Three 10 kV bars cross the aisle of our switch room from one cubicle row to the other, inside an earthed duct above head height. This part closes the duct's top and both ends. One per building, 40 a year.

Measure from the aisle's middle and from the room's floor. The bars run level with their tops at 2,355, then turn down into the cubicles, where their outer faces stand at ±1,805. They are bare, and need at least 120 mm of air to earthed metal. The cubicle roofs lie at 2,101.5. Their openings for the bars end at ±1,921, and the cubicles' backs are at ±2,130. The ceiling is at 2,785.

Flat side plates, cut to follow the cover, stand 744 mm apart and carry its long edges. The duct's floor is a separate sheet.

Gas from an internal arc must leave away from the aisle. Indoors, +5 to +45 °C.

Top and ends are one strip of sheet with two square folds, so the duct has no joint above the bars. It is 2 mm galvanised steel, laser-cut, folded and welded to the side plates; indoors it needs no paint. The flat strip is almost 4.9 m long, which the sheet and the press must take.

**Ends.** Their inner faces stand at ±1,930. That is 9 mm outside the roof openings, so the legs land on solid roof, and 125 mm from the bars. At ±1,925 they would have just the 120 mm needed, and nothing for the tolerances of the folds and the bars. The side plates' designer is asked to bring the plates' ends out by 5 mm to ±1,932, level with the cover's outer faces. The edges of the roof openings, at ±1,921, are closer still: 116 mm from the bars, which misses the 120 mm, and moving the cover doesn't cure it. The bars' designer is asked for a 12 kV heat-shrink sleeve on each bar where it passes a roof, from 150 mm above it to 150 mm below, before the bars are fitted.

**Height.** The top is at 2,620. It leaves 263 mm of air over the bars and 165 mm below the ceiling.

**Width 744.** It fits between the side plates, so both long edges can be welded. The plates stand on edge and carry its 57 kg (7.3 million mm³ of steel) across the aisle; the sheet itself only spans 744 mm.

**Relief.** Without a flap, gas from an arc in the duct would have no planned way out. So each end has one, 630 mm wide and 400 mm high, slit free at its foot and sides, which the gas bends out toward the wall behind the cubicles. At a yield point of 250 N/mm², the 2 mm sheet bends at 250 N mm per mm of width, so the flap gives way at 250 / (400² / 2) = 0.003 N/mm², or 3 kPa. Its foot swings out 218 mm before it meets the wall, and the gas leaves under it and at its sides. How the whole duct stands an arc is still to be tested.

The side plates and the sleeves are other parts, and aren't in the model below.

The part in FreeCAD (millimetres):

```python
"""Bridge cover."""

import FreeCAD as App
import Part
from FreeCAD import Vector

BAY = 750
HEIGHT = 2100
AISLE = 1700
SIDE_T, SHEET, LID_T = 3, 2, 1.5
END_Y = 1081  # the middle of an end's sheet, from its row's front; leaves 125 of air to the bars
BRIDGE_TOP = 2620
FLAP_W, FLAP_H, FLAP_RISE, SLIT = 630, 400, 50, 2  # relief flaps; they start so far above the roofs


def bridge_block(y, top, r):
    """A block over the aisle that stands on both rows so far behind their fronts, its upper corners rounded to r."""
    x = AISLE / 2 + y
    foot = HEIGHT + LID_T
    block = Part.makeBox(2 * x, BAY - 2 * SIDE_T, top - foot, Vector(-x, SIDE_T - BAY / 2, foot))
    corners = [e for e in block.Edges
               if abs(e.CenterOfMass.z - top) < 0.01 and abs(abs(e.CenterOfMass.x) - x) < 0.01]
    return block.makeFillet(r, corners)


def flap_slit(side):
    """Frees a flap in one end at its foot and sides; gas bends it out about its top edge, toward the wall."""
    x, foot = side * (AISLE / 2 + END_Y) - 2 * SHEET, HEIGHT + LID_T + FLAP_RISE
    opening = Part.makeBox(4 * SHEET, FLAP_W, FLAP_H, Vector(x, -FLAP_W / 2, foot))
    flap = Part.makeBox(4 * SHEET, FLAP_W - 2 * SLIT, FLAP_H, Vector(x, SLIT - FLAP_W / 2, foot + SLIT))
    return opening.cut(flap)


outer = bridge_block(END_Y + SHEET / 2, BRIDGE_TOP, 2 * SHEET)
inner = bridge_block(END_Y - SHEET / 2, BRIDGE_TOP - SHEET, SHEET)

result = outer.cut(inner).cut(flap_slit(-1)).cut(flap_slit(1))
Part.show(result)
```
